To close a toy drone's battery tray for good, so that no child reaches the cell, a lid is needed at 200,000 a year. The ABS tray's rim is 61.6 x 19.9 mm outside and about 59.6 x 17.9 mm inside; take the middle of the rim's top as datum. A socket 5 x 10 mm stands below at x -25.5 with its top at rim height, and two plug blades, 2.4 x 0.6 mm and 5 mm apart across the tray, enter it from above whenever the pack is fitted. The socket's circuit board and the cell both end 1.3 mm below the rim. The lid must keep socket and board from shifting or rising when the plug is pulled out, and the roof of the drone's battery bay is 1.2 mm above the rim.

A lid that must never open is best welded, and ultrasonic welding joins like to like, so it is ABS, as the tray is. Flat on flat, though, plate and rim would not weld dependably, as nothing would start the melt. So the plate's underside has a pointed ridge 0.25 mm high and 0.5 mm wide at its foot, which runs all round over the middle of the 1.0 mm wide rim. Its sides lean by 42 degrees and leave a tip 0.05 mm wide. The ridge's section is 0.25 x (0.5 + 0.05) / 2 = 0.07 mm2, so its melt, spread over the rim, holds the plate at most 0.07 mm above it.

The plate is 1.0 mm thick, which with the melt beneath it leaves at least 0.13 mm under the bay's roof. Its upper edges are chamfered by 0.4 mm to lead the pack into the bay.

A lip 1.2 mm deep fits inside the rim with 0.06 mm a side and centres the lid for welding. It ends 0.1 to 0.17 mm above the circuit board, so the board cannot rise further when the plug is drawn out.

At the front, the lip widens into a nest of 5.1 x 10.1 mm round the socket, with a sloped lead-in so that it finds the socket as the lid goes down. The socket's top lies within 0.07 mm of the plate, which takes the plug's pull.

Two slots of 3.4 x 2.0 mm let the blades through. They are wider than the blades by 1.0 and 1.4 mm, so the socket guides the plug, not the lid.

The part in build123d (millimetres):

```python
"""Battery lid."""

import math
from functools import cache
from build123d import *

RIB = 1.1
RIB_DRAFT = 0.6
SIDES = (1, -1)
PACK_X = 30
PACK_SIZE = (70, 22, 15)
CASE_HALF, CASE_FLANGE, CASE_WALL, LID_T, LID_LIP = (30.9, 10.05), 2.1, 1.25, 1.0, 1.2
WELD_W, WELD_H, WELD_SLOPE = 0.5, 0.25, 42  # ridge that starts the weld: width at its foot, height, lean of its sides
PLUG_X = 4.5
PLUG_PITCH = 5
PLUG_BLADE = (2.4, 0.6, 5.5)
SOCKET_SIZE = (5, 10, 7)
SOCKET_X = PLUG_X - PACK_X


def lean(height, angle):
    return height * math.tan(math.radians(angle))


def outline(corners):
    """A face through corners (x, y, radius)."""
    with BuildSketch() as sketch:
        with BuildLine():
            Polyline(*[c[:2] for c in corners], close=True)
        make_face()
        for x, y, radius in (c for c in corners if len(c) > 2 and c[2]):
            fillet(sketch.vertices().sort_by_distance((x, y, 0))[0], radius)
    face = sketch.face()
    return face if face.normal_at().Z > 0 else -face


def oblong(x0, x1, y0, y1, radius=0):
    return outline([(x, y, radius) for x, y in ((x0, y0), (x1, y0), (x1, y1), (x0, y1))])


def prism(face, z0, z1, angle=0, level=None):
    """The face drawn out from z0 to z1. It has its own size at level, and its walls lean in by angle as they rise."""
    with BuildPart() as solid:
        extrude(face.moved(Location((0, 0, z0))), z1 - z0, dir=(0, 0, 1))
        if angle:
            walls = [f for f in solid.faces() if abs(f.normal_at().Z) < 0.5]
            draft(walls, Plane.XY.offset(z0 if level is None else level), angle)
    return solid.part


@cache
def make_battery_lid():
    rise = lean(PACK_SIZE[2] - LID_T - CASE_FLANGE, RIB_DRAFT)
    x, y = (h - rise for h in CASE_HALF)
    inner_x, inner_y = (h - CASE_WALL + rise - 0.05 for h in CASE_HALF)
    nest_x, nest_y = (s / 2 + 0.05 for s in SOCKET_SIZE[:2])
    weld_x, weld_y = (h - CASE_WALL / 2 for h in CASE_HALF)  # the middle of the tray's rim
    with BuildPart() as lid:
        add(prism(oblong(-x, x, -y, y, 1.4), 0, LID_T))
        chamfer(lid.faces().sort_by(Axis.Z)[-1].edges(), 0.4)
        # a ridge all round, which melts on the tray's rim
        outer, inner = (oblong(-weld_x - u, weld_x + u, -weld_y - u, weld_y + u, 1 + u) for u in (WELD_W / 2, -WELD_W / 2))
        add(prism(outer, -WELD_H, 0, -WELD_SLOPE, 0) - prism(inner, -WELD_H, 0, WELD_SLOPE, 0))
        # the lip keeps the board down, and a nest locates the socket
        add(prism(oblong(-inner_x, inner_x, -inner_y, inner_y, 0.8), -LID_LIP, 0))
        add(prism(oblong(RIB - inner_x, inner_x - RIB, RIB - inner_y, inner_y - RIB), -2, 0), mode=Mode.SUBTRACT)
        add(prism(oblong(RIB / 2 - inner_x, SOCKET_X + nest_x + RIB, -nest_y - RIB, nest_y + RIB), -LID_LIP, 0))
        nest = oblong(SOCKET_X - nest_x, SOCKET_X + nest_x, -nest_y, nest_y)
        add([prism(nest, -LID_LIP, 0), prism(nest, -LID_LIP, 0.6 - LID_LIP, 30, 0.5 - LID_LIP)], mode=Mode.SUBTRACT)
        with Locations(*[(SOCKET_X, side * PLUG_PITCH / 2) for side in SIDES]):
            Box(PLUG_BLADE[0] + 1, PLUG_BLADE[1] + 1.4, 4 * LID_T, mode=Mode.SUBTRACT)
    return lid.part


result = make_battery_lid()
```
